A small gear reducer carries its output on crossed rollers between an inner flange and an outer ring split in two halves. Design the half that sits on the gear housing; 2,000 a year.

Heights are from the housing's face.
- Housing: a spigot 40.98 mm across and 1.5 mm high, eight M3 threads on a 49 mm circle, and an O-ring groove from 41.5 to 44.5 mm that needs a flat cover.
- Rollers: 4 mm, on a 36.1 mm circle, centred at 8.5 mm, leaning 45 degrees. One presses with up to 392 N.
- Front half: seats at 7 mm. It has a 44.5 mm bore, 1.6 mm deep, and twelve 3.4 mm holes on the 49 mm circle: eight over the housing threads, for long screws, and four midway between. A 0.6 mm O-ring, 42.7 mm inside, lies in a groove 0.35 mm deep in the bore's floor and needs a flat face under it.
- The output flange turning inside is 35.1 mm across.
- The host's bore round the ring is 56 mm.
- Both halves must form one true track, and the rollers must be held before the unit meets its housing.

Rollers on a 45 degree flank need a hard, true surface, so the ring is 100Cr6, turned and drilled, then hardened and ground.

The flank runs from a 37.1 mm bore out to 41.77 mm at the rollers' middle. Beside it stands a pilot 44.49 mm across and 1.5 mm high, which enters the front half with 0.01 mm of play. Flank and pilot are ground in one holding, so the two halves of the track line up without adjustment. The pilot's flat top stops 0.1 mm short of the bore's floor and squeezes the O-ring there from 0.6 to 0.45 mm, which keeps the track's grease out of the seam.

Eight 3.4 mm holes let the long screws through to the housing. Four M3 threads between them take short screws that close the bearing by itself, so it can be filled, greased and handled as a unit.

A 41 mm recess fits over the housing's spigot and is 0.2 mm deeper than it, so the flat faces meet and squeeze the O-ring. The outside is 55 mm, 0.5 mm clear of the host all round.

The part in CadQuery (millimetres):

```python
"""Cup 14 rear ring. The housing's face, from which the brief counts heights, lies at z = 17.5."""

import math
import cadquery as cq

EDGE = 0.3  # usual chamfer
CLEARANCE = {2: 2.4, 2.5: 2.9, 3: 3.4, 4: 4.5, 5: 5.5, 6: 6.6}  # ISO 273
ROLLER_PLAY = 0.01  # graded rollers take it up to a light preload
GROUND_FIT = 0.01  # play of a ground pilot or filling plug
RING_STEP = 1.5  # pilot between the halves of a split outer ring

body_d, ring_z, seam_z = 55, 17.5, 24.5
spigot_d, spigot_h = 41, 1.5
step_d = 44.5
ring_circle, ring_count, ring_screw = 49, 8, 3
join_count, join_screw, join_step = 4, 3, 0.5
hole_edge = 0.2  # chamfer at the mouth

# The 90 degree track of a crossed roller bearing
track_d, track_z, roller = 36.1, seam_z + RING_STEP, 4
gap = 1  # between the rings
outer_d = track_d + gap
depth = (roller + ROLLER_PLAY) / math.sqrt(2)  # from a roller's middle to the root

recess_z = ring_z + spigot_h + 0.2
bore_r, spigot_r, body_r = outer_d / 2, spigot_d / 2, body_d / 2
step_r = (step_d - GROUND_FIT) / 2

# flank and pilot are ground in one holding, as are those of the front ring
rear_ring_outline = [
    (bore_r, recess_z + 0.2), (bore_r + 0.2, recess_z),
    (spigot_r, recess_z),
    (spigot_r, ring_z + EDGE), (spigot_r + EDGE, ring_z),
    (body_r - EDGE, ring_z), (body_r, ring_z + EDGE),
    (body_r, seam_z - 0.4), (body_r - 0.4, seam_z),
    (step_r, seam_z),
    (step_r, track_z - EDGE), (step_r - EDGE, track_z),
    (track_d / 2 + depth, track_z),
    (bore_r, track_z - (depth - gap / 2)),
]

ring = cq.Workplane("XZ").polyline(rear_ring_outline).close().revolve(360, (0, 0, 0), (0, 1, 0))

# The holes are drilled from below, where angles count the other way round
below = cq.Workplane(cq.Plane(origin=(0, 0, ring_z), xDir=(1, 0, 0), normal=(0, 0, -1)))

# bearing screw holes
screw_d = CLEARANCE[ring_screw]
ring = (
    ring.copyWorkplane(below)
    .polarArray(ring_circle / 2, 0, 360, ring_count)
    .cskHole(screw_d, screw_d + 2 * hole_edge, 90)
)

# joining screw holes, tapped
first = join_step * 360 / ring_count  # midway between two bearing screws
ring = (
    ring.copyWorkplane(below)
    .polarArray(ring_circle / 2, -first, 360, join_count)
    .cskHole(join_screw, join_screw + 2 * hole_edge, 90)
)

result = ring
```
